Motor pinion for the turning axis of a robot. Lengths are from the motor's flange face, toward the gear.

- Motor shaft: a 38 mm shoulder at 6, from there plain 32 mm up to 20, then splined (module 1, 28 teeth) up to 50, with an M8 thread 20 deep in its end.
- Mating wheel: module 2.5, 115 teeth, face from 72 to 96. Axes 165 mm apart.
- A shaft seal with a 50 mm lip sits from 7 to 15. The pinion goes in through it, already on the motor.
- Torque: 75 N m at peak, both ways.
- The gear runs in oil, and none may reach the motor.
- 1,500 a year.

The centre distance leaves the pinion 2 x 165 / 2.5 - 115 = 17 teeth. Its tips are 47.5 mm across, so it passes through the 50 mm seal lip.

At 75 N m the teeth carry 3.5 kN, about 195 MPa at their roots over the wheel's 24 mm. That and the wear ask for a hardened surface on a tough core: 16MnCr5, turned from bar, toothed on a gear shaper and case-hardened. The teeth are 26 mm wide and overlap the wheel by 1 mm on each side. A 36 mm neck behind them, 13 mm long, lets the shaper's cutter run out. A usual 70 mm hob would need about 21 mm there, and would cut into the sleeve.

The other end is a 50 mm sleeve, ground where the seal runs. Inside, a ground 32 mm bore centres it on the shaft and a spline takes the torque.

An M8 screw through the middle pulls it onto the shaft, against the shoulder. Its head sits in a 14 mm counterbore, on a flat seat for a sealing washer, so oil can't creep through to the motor.

The part in CadQuery (millimetres):

```python
"""A1 pinion."""

import math
import cadquery as cq

LEAD = 0.5  # lead-in chamfer
SPLINE_30 = (1, 28)  # module, teeth
A1_PINION = (2.5, 17)
PRESSURE_ANGLE = 20  # of gears and splines
BACKLASH = 0.08
MOTOR_SHAFT = 32
SHAFT_PILOT = 20  # a main motor's shaft is plain up to pilot and then splined, with a thread in its end
SCREW_CLEAR = 9  # for M8

# the main pinions' end on the motor shaft, from the motor's flange; screw: the seat of the axial one
SOCKET_D = 50
SOCKET_START = 6
SOCKET_BOTTOM = 54
SOCKET_END = 58
SOCKET_SCREW = 88
SOCKET_WAY = 14

Z0, Z1 = 71, 97  # the pinion's teeth


def around(count, first=0.0):
    return tuple(first + 360 * k / count for k in range(count))


def polar(r, angle):
    return r * math.cos(math.radians(angle)), r * math.sin(math.radians(angle))


def tip(module, teeth):
    return module * (teeth + 2)


def flank(module, teeth, backlash=BACKLASH):
    """Points (radius, half the tooth's angle) up an involute flank, from root to tip."""
    pitch, pressure = module * teeth / 2, math.radians(PRESSURE_ANGLE)
    base, root = pitch * math.cos(pressure), pitch - 1.25 * module

    def half(r):
        angle = math.acos(min(base / r, 1))
        return math.degrees((math.pi - backlash) / 2 / teeth + math.tan(pressure) - pressure - math.tan(angle) + angle)

    return [(r, half(r)) for r in (root, max(base, root + 0.2 * module), pitch, pitch + module)]


def toothed(sketch, module, teeth):
    """The outline of a spur gear, with a tooth on +x."""
    side = flank(module, teeth)
    root, half_root = side[0]
    sketch = sketch.moveTo(*polar(root, -half_root))
    for a in around(teeth):
        up, down = ([polar(r, a + way * half) for r, half in side] for way in (-1, 1))
        sketch = (
            sketch.lineTo(*up[1])
            .threePointArc(up[2], up[3])
            .lineTo(*down[3])
            .threePointArc(down[2], down[1])
            .lineTo(*down[0])
            .lineTo(*polar(root, a + 360 / teeth - half_root))
        )
    return sketch.close()


def minor(module, teeth):
    """The bore of a splined hub."""
    return module * (teeth - 2) + 0.1


def spline_hole(module, teeth):
    """The corners of the splined hole in its hub, whose straight flanks touch the shaft's on the pitch circle."""
    pitch, half = module * teeth / 2, 90 / teeth
    slope = math.tan(math.radians(PRESSURE_ANGLE))
    side = [
        (math.hypot(pitch + up, up * slope), half - math.degrees(math.atan2(up * slope, pitch + up)))
        for up in (-1.1 * module, 1.1 * module)
    ]
    return [polar(r, a + way * angle) for a in around(teeth) for way in (-1, 1) for r, angle in side[::-way]]


socket = SOCKET_D / 2
neck = math.floor(tip(*A1_PINION) - 4.5 * A1_PINION[0]) / 2
top = tip(*A1_PINION) / 2
shaft = MOTOR_SHAFT / 2
bore = minor(*SPLINE_30) / 2
relief = (tip(*SPLINE_30) + 1) / 2  # the chips of the spline fall into it
screw = SCREW_CLEAR / 2
way = SOCKET_WAY / 2

profile = [
    (socket - LEAD, SOCKET_START),
    (socket, SOCKET_START + LEAD),
    (socket, SOCKET_END - LEAD),
    (socket - LEAD, SOCKET_END),
    (neck, SOCKET_END),
    (neck, Z0),
    (top - LEAD, Z0),
    (top, Z0 + LEAD),
    (top, Z1 - LEAD),
    (top - LEAD, Z1),
    (way, Z1),
    (way, SOCKET_SCREW),
    (screw, SOCKET_SCREW),
    (screw, SOCKET_BOTTOM),
    (relief, SOCKET_BOTTOM),
    (relief, SOCKET_BOTTOM - 3),
    (bore, SOCKET_BOTTOM - 3),
    (bore, SHAFT_PILOT + 2 + LEAD),
    (bore + LEAD, SHAFT_PILOT + 2),
    (shaft, SHAFT_PILOT + 2),
    (shaft, SOCKET_START + LEAD),
    (shaft + LEAD, SOCKET_START),
]

pinion = cq.Workplane("XZ").polyline(profile).close().revolve(360, (0, 0, 0), (0, 1, 0))

# what stands outside the teeth
gaps = toothed(
    cq.Workplane("XY", origin=(0, 0, Z0)).circle(tip(*A1_PINION) / 2 + 2), *A1_PINION
).extrude(Z1 - Z0)

splines = (
    cq.Workplane("XY", origin=(0, 0, SHAFT_PILOT))
    .polyline(spline_hole(*SPLINE_30))
    .close()
    .extrude(SOCKET_BOTTOM - 1 - SHAFT_PILOT)
)

result = pinion.cut(gaps).cut(splines)
```
